Under each motor pod of a spraying drone, one part carries the feet of the motor's guard, a lamp and the spray lance. The datum is the rotor's axis; x points outward along the arm.

- Pod: flat underside of about 41 mm radius, with M4 threads at (6, ±36) mm.
- Four guard posts, 5 mm across with M3 threads, stand on this part at radius 60 mm, at ±20° and ±62° from x.
- The lance hangs on the axis from an M6 screw; its head is 30 mm across. It pulls 4 N in a hard landing.
- Lamp: 14 × 20 mm, stuck on below at x = −41 mm. Its leads come out of the pod's underside through a 9.5 mm hole at (−10.5, −32.3) mm, which must stay open.
- Pod screws at x = −18 and −30, y = ±23 mm, with 7.6 mm heads, must stay reachable from below.
- A clip can pull one outer post sideways with 30 N, 20.5 mm above its foot.
- Air should pass beside the pod.
- 1,600 a year.

Everything here is fixed in one plane, so a flat laser-cut plate is enough, and it needs no tool. I use 1.9 mm 7075-T6, because posts are knocked and pulled and a softer plate would stay bent.

The outer part is a sector of 64.5 mm radius that ends 6° beyond the last posts. Behind x = −5 mm it is cut away, except for a tongue 30 mm wide that runs back to x = −51 mm for the lamp. The edge at x = −5 mm clears the hole for the lamp's leads by 0.8 mm. The heads of the pod's screws begin at y = 19 mm, so a key reaches them 4 mm clear of the tongue.

Three slots of 24 × 10 mm let air through beside the pod. They lie midway between the posts, where they weaken the posts' feet least. The lance's screw has a 6.6 mm hole, and the plate is clamped between the lance's head and the pod.

CAD program (build123d, mm):

```python
"""Guard plate."""

from math import cos, radians, sin
from build123d import *

POD_D = 84
GUARD_SCREWS = ((6, -36), (6, 36))
GUARD_R = 60
GUARD_RAIL = 9
GUARD_THICK = 1.9
GUARD_ANGLES = (-62, -20, 20, 62)
LAMP_X, LAMP = -41, (14, 20, 5)
HOLDER_HEAD = 30
HOLDER_BOLT_HOLE = 6.6
CUT = Mode.SUBTRACT


def polar(radius, angle):
    return radius * cos(radians(angle)), radius * sin(radians(angle))


def outline(points, plane=Plane.XY, radius=0):
    """A closed run of straight lines, with rounded corners if a radius is given."""
    with BuildSketch(plane) as sketch:
        with BuildLine():
            Polyline(*points, close=True)
        make_face()
        if radius:
            fillet(sketch.vertices(), radius)
    return sketch.sketch


def oblong_corners(x0, x1, y0, y1):
    return [(x0, y0), (x1, y0), (x1, y1), (x0, y1)]


def oblong(x0, x1, y0, y1, z=0, radius=0):
    return outline(oblong_corners(x0, x1, y0, y1), Plane.XY.offset(z), radius)


GUARD_SPOTS = [polar(GUARD_R, a) for a in GUARD_ANGLES]

with BuildPart() as part:
    with BuildSketch() as plan:
        Circle(GUARD_R + GUARD_RAIL / 2)
        add(outline([(0, 0), *(polar(2 * GUARD_R, a) for a in (GUARD_ANGLES[0] - 6, 0, GUARD_ANGLES[-1] + 6))]), mode=Mode.INTERSECT)
        Circle(POD_D / 2 + 1.5)
        add(oblong(-POD_D, -5, -POD_D, POD_D), mode=CUT)
        add(oblong(LAMP_X - LAMP[0] / 2 - 3, 0, -HOLDER_HEAD / 2, HOLDER_HEAD / 2))
        fillet(plan.vertices().filter_by(lambda v: abs(v.Y) > 1), 3.5)
        with Locations(*GUARD_SPOTS):
            Circle(1.7, mode=CUT)
        with Locations(*GUARD_SCREWS):
            Circle(2.25, mode=CUT)
        Circle(HOLDER_BOLT_HOLE / 2, mode=CUT)
        with PolarLocations(GUARD_R - 9, 3, -41, 123):  # air slots
            SlotOverall(24, 10, rotation=90, mode=CUT)
    extrude(amount=GUARD_THICK)

result = part.part
```
